At a conveyor's discharge end the stainless bed runs down a flat face that is undercut 18.5 degrees from vertical: its lower end lies further back than its top. We need the cross member that holds the bed's last stretch and seals it to the body.

Measure down the face from the joint at the body's lower corner. The bed ends in a free lip at 37.7. It is 279.4 wide and lies on a gasket squeezed to 1.6. Four M6 screws pass through it at 17.7 down, 42.9 and 128.6 to each side of the middle, with nuts behind. At the joint the member is welded to two side flanges, two wall plates and a hatch frame, all 3 thick.

Coolant that runs down the bed must drip off the lip and not creep back to the gasket. The only load is the screws' clamping. Make 150 a year.

The member closes the gasket's ring across the bottom of the bed, so it needs a flat face, a sound weld along its upper edge and four holes in line with the bed's.

A plain strip of S235 does this: 279.4 wide to match the bed, 3 thick to match everything it is welded to. It is laser cut and stays flat.

I stop it 8 short of the lip, which makes it 29.7 deep. The bed then ends in a free edge of its own, and coolant falls from there before it reaches the flange or the gasket. The screws sit 12 above the strip's lower edge and 11.1 in from its ends, which leaves room for the nuts.

The 7 mm holes are drilled after welding, through the bed itself, because heat from the joint can shift a strip this narrow. The gasket face is dressed flush with its neighbours first.

The model, in build123d:

```python
"""Lip flange, laid flat: x runs down the face from the joint, y across the bed. z = 0 is the bed's outer face, and the strip's gasket face lies at z = -4.1."""

from math import copysign, cos, degrees, dist, radians, sin, tan
from build123d import *

BED_W, BED_T = 279.4, 2.5
GASKET_T = 1.6
INFEED_Z, CROWN_Z, LIP_Z = 140, 1283, 978
TAIL_WALL_X, INFEED_L = 25, 394
INCLINE, DROOP, UNDERCUT = 60, 27, 18.5  # degrees: the rise, the fall past the crown, the lip's lean
LOWER_R, UPPER_R, NOSE_R = 457, 508, 101.6
NOSE_FLAT = 4  # between the two rolled radii
BOLT_HOLE = 7
DRIP_EDGE, LIP_BOLT_BACK, LIP_BOLT_COUNT = 8, 20, 4
BODY_W = 235
WALL = 3
CHIN_Z = 1016


class Route:
    """A line of straights and arcs in the side view. A leg is a length, or (radius, degrees turned to the left)."""

    def __init__(self, *legs, start=(0, 0, 0)):
        self.start, self.legs, self.marks = start, legs, [0]
        for leg in legs:
            self.marks.append(self.marks[-1] + (leg[0] * radians(abs(leg[1])) if isinstance(leg, tuple) else leg))
        self.length = self.marks[-1]

    def pose(self, s, rise=0):
        """x, z and heading at s along the line, rise to its left."""
        x, z, heading = self.start
        a = radians(heading)
        for leg, s0, s1 in zip(self.legs, self.marks, self.marks[1:]):
            run = min(s, s1) - s0
            if run <= 0:
                break
            if isinstance(leg, tuple):
                r = copysign(leg[0], leg[1])
                x, z, a = x + r * (sin(a + run / r) - sin(a)), z - r * (cos(a + run / r) - cos(a)), a + run / r
            else:
                x, z = x + run * cos(a), z + run * sin(a)
        return x - rise * sin(a), z + rise * cos(a), degrees(a)

    def point(self, s, rise=0):
        return self.pose(s, rise)[:2]

    def seat(self, s, y=0, rise=0):
        """A place on the line: x along it, z to its left."""
        x, z, heading = self.pose(s, rise)
        return Pos(x, y, z) * Rot(0, -heading, 0)

    def spans(self, s0, s1):
        return [(leg, max(a, s0), min(b, s1)) for leg, a, b in zip(self.legs, self.marks, self.marks[1:]) if min(b, s1) - max(a, s0) > 1e-6]

    def stretch(self, s0, s1):
        """The part from s0 to s1, starting at the origin along x."""
        return Route(*[(leg[0], copysign(degrees((b - a) / leg[0]), leg[1])) if isinstance(leg, tuple) else b - a for leg, a, b in self.spans(s0, s1)])

    def edges(self, s0, s1, rise):
        return [Edge.make_three_point_arc(*(self.point(s, rise) for s in (a, (a + b) / 2, b))) if isinstance(leg, tuple)
                else Edge.make_line(self.point(a, rise), self.point(b, rise)) for leg, a, b in self.spans(s0, s1)]

    def band(self, low, high):
        """The section of a sheet that follows the line between two rises."""
        ends = [Edge.make_line(self.point(s, low), self.point(s, high)) for s in (0, self.length)]
        return Face(Wire(self.edges(0, self.length, low) + self.edges(0, self.length, high) + ends))

    def pins(self, first, pitch, count):
        """Where the pins of a chain lie on a closed line, each one pitch from the last."""
        found = [first]
        for _ in range(count):
            last, s = self.point(found[-1] % self.length), found[-1] + pitch
            for _ in range(6):
                s += pitch - dist(last, self.point(s % self.length))
            found.append(s)
        return found


SLOPE = radians(INCLINE)
INCLINE_L = (CROWN_Z - INFEED_Z - (LOWER_R + UPPER_R) * (1 - cos(SLOPE))) / sin(SLOPE)
TO_NOSE = Route(TAIL_WALL_X + INFEED_L, (LOWER_R, INCLINE), INCLINE_L, (UPPER_R, -INCLINE - DROOP), NOSE_FLAT,
                (NOSE_R, DROOP - 90 - UNDERCUT), start=(0, INFEED_Z, 0))
BED = Route(*TO_NOSE.legs, (TO_NOSE.point(TO_NOSE.length)[1] - LIP_Z) / cos(radians(UNDERCUT)), start=TO_NOSE.start)
_, CURVE_S, INCLINE_S, NECK_S, _, NOSE_S, FACE_S, LIP_S = BED.marks
RIM = -BED_T - GASKET_T  # rise of the flanges' top face
WALL_Y = BODY_W / 2
FLANGE_W = (BED_W - BODY_W) / 2
BOLT_Y = WALL_Y + FLANGE_W / 2
CHIN_S = LIP_S - (CHIN_Z - BED.point(LIP_S, RIM)[1]) / cos(radians(UNDERCUT))
LIP_FLANGE_S = CHIN_S + WALL * tan(radians(UNDERCUT))
LIP_BOLTS = [(LIP_S - LIP_BOLT_BACK, BOLT_Y * (2 * k / (LIP_BOLT_COUNT - 1) - 1)) for k in range(LIP_BOLT_COUNT)]
line = BED
s0 = LIP_FLANGE_S
s1 = LIP_S - DRIP_EDGE
rise = RIM - WALL
t = WALL
width = BED_W
holes = LIP_BOLTS
d = BOLT_HOLE

own = line.stretch(s0, s1)
with BuildPart() as strip:
    extrude(Plane.XZ * own.band(rise, rise + t), amount=width / 2, both=True)
    if spots := [own.seat(s - s0, y, rise) for s, y in holes if s0 < s < s1]:
        with Locations(*spots):
            Cylinder(d / 2, 4 * t, mode=Mode.SUBTRACT)

result = strip.part
```
